This is the body of an upper wishbone, which guides the top of a cart's front wheel carrier. The datum is the point on the pivot axis level with the wheel's axle. A 25 mm pivot tube, 157 mm long, runs fore and aft through it, and the ball joint's centre lies 155 mm outboard. The joint screws into a 20 mm square boss, 40 mm long, whose outer end is 31 mm short of that centre. A 34 mm spring passes upright 75 mm outboard and 52 mm ahead, and must stay clear as the arm swings 11 degrees each way. The ball pulls or pushes with up to 650 N; the spring does not bear on this arm. Two per cart, 40 a year.

Since no spring load reaches it, the arm works mostly in plain push and pull, and a flat plate does that with one laser cut. It is 8 mm S355, welded to tube and boss and then painted.

The inner edge is 90 mm long on the tube, which resists fore and aft knocks. The outer end is a fork: a 20 mm slot takes 35 mm of the boss, so it can be welded along both sides. The prongs are at least 8 mm wide, so 650 N over 2 × 8 × 8 mm is 5 MPa.

The front edge steps back quickly to 22 mm ahead of the axle. That leaves about 14 mm to the spring. A 30 mm round window takes weight out of the broad inner half.

CAD program (CadQuery, mm):

```python
"""Upper arm."""

import cadquery as cq

ARM_PIVOT_X = 45
KINGPIN_X = 200
ARM_T = 8
ARM_TUBE_D = 25
UPPER_BALL = 12
BOSS = {12: (20, 40, 27, 31), 16: (25, 48, 35, 35)}  # width, length, thread, setback from the ball's centre
ARM_L = KINGPIN_X - ARM_PIVOT_X
ball = UPPER_BALL
front_edge = [(ARM_TUBE_D / 2, -44), (50, -22)]
window = (42, 5, 15)

width, length, _, setback = BOSS[ball]
fork = [(ARM_L - setback - length, width / 2), (ARM_L - setback - 5, width / 2), (ARM_L - setback - 5, width / 2 + 8)]
plate = (
    cq.Workplane("XY")
    .polyline([*front_edge, *[(x, -y) for x, y in fork[::-1]], *fork, (ARM_TUBE_D / 2, 46)])
    .close()
    .moveTo(*window[:2])
    .circle(window[2])
    .extrude(ARM_T / 2, both=True)
)

result = plate
```
